A 5.1 kg drone battery drops into a bucket, and this sliding latch keeps it from jumping out; take 3 g, or 150 N upward. Dimensions run from a fixed vertical M5 thumb screw, which passes through the latch and can clamp it. The pack's face is 26 mm away, with a guide band that stands out 2 mm further toward the screw. The pack has a notch 8 mm deep and 6 mm high, whose floor is level with the surface on which the latch slides. The guide under the latch ends 14 mm from the screw on the pack's side. A spring of 4.5 mm diameter, with its axis 10.9 mm to one side of the screw, pushes toward the pack. Crews change packs every flight, in dust and wet; 240 latches are needed a year.

I make it a flat slide, laser-cut from 4 mm 6061-T6 and anodised, since it rubs at every battery change. Four millimetres leave 2 mm of play in the 6 mm notch, so dust doesn't stop it.

The nose reaches 32 mm from the screw, 6 mm past the pack's face. Drawn back by 10 mm it stands at 22 mm, 2 mm clear of the guide band. The slot for the screw sets that travel: it is 15 mm long, and the 5 mm screw stops it at both ends, so no other stop is needed.

With a tail that ends 10 mm from the screw, 4 mm inside the guide's outer end, wet fingers have nothing to pull the latch back by: the nose shows only 10 mm of smooth flat between guide and band. So the tail runs on to 35 mm from the screw, 21 mm past the guide, with a 10 mm hole centred 27 mm from the screw for finger and thumb.

One side of the nose is wider, and the step behind it, 12 mm from the screw, is the spring's seat. The spring lies beside the slide, and at 4.5 mm stands out only 0.25 mm above and below it, for which the guide needs a groove; the model has neither the guide nor this groove yet.

The screw's head holds the latch down. With 150 N at the notch, 29 mm from the screw, it bends with 4.35 N m. Beside the slot 10.6 mm of width is left, so 28 mm³ gives about 155 MPa, against 240. The nose corners are rounded by 5 mm.

The model, in build123d:

```python
"""Battery keeper."""

from functools import cache
from build123d import *

CUT = Mode.SUBTRACT
STRAP_T = 4
KEEPER_W = 16
KEEPER_TRAVEL = 10
KEEPER_TAIL = 35
GRIP_X = 27
GRIP_D = 10
SPRING_D = 4.5
SPRING_AT = (-12, -10.9)


def outline(points, plane=Plane.XY, r=0):
    """A sketch through points; r, or a point's third number, rounds the corner."""
    flat = [tuple(p[:2]) for p in points]
    if sum(a[0] * b[1] - a[1] * b[0] for a, b in zip(flat, flat[1:] + flat[:1])) < 0:
        flat.reverse()
    with BuildSketch(plane) as sketch:
        Polygon(*flat, align=None)
        for p in points:
            if radius := (p[2] if len(p) > 2 else r):
                fillet(sketch.vertices().sort_by_distance((p[0], p[1], 0))[0], radius)
    return sketch.sketch


def pad(points, plane, depth, r=0, taper=0, mode=Mode.ADD):
    """Extrudes an outline from its plane."""
    return extrude(outline(points, plane, r), depth, taper=taper, mode=mode)


@cache
def make_battery_keeper():
    """A spring slides it into the battery's notch, and a thumb screw clamps it"""
    (heel, y), half = SPRING_AT, KEEPER_W / 2
    with BuildPart() as p:
        pad([(-32, y - SPRING_D / 2, 5), (heel, y - SPRING_D / 2), (heel, -half), (KEEPER_TAIL, -half, 4), (KEEPER_TAIL, half, 4), (-32, half, 5)], Plane.XY, STRAP_T)
        with BuildSketch(), Locations((-KEEPER_TRAVEL / 2, 0)):
            SlotCenterToCenter(KEEPER_TRAVEL - 0.4, 5.4)
        extrude(amount=STRAP_T, mode=CUT)
        with BuildSketch(), Locations((GRIP_X, 0)):  # finger and thumb draw the latch back by this hole
            Circle(GRIP_D / 2)
        extrude(amount=STRAP_T, mode=CUT)
    return p.part


result = make_battery_keeper()
```
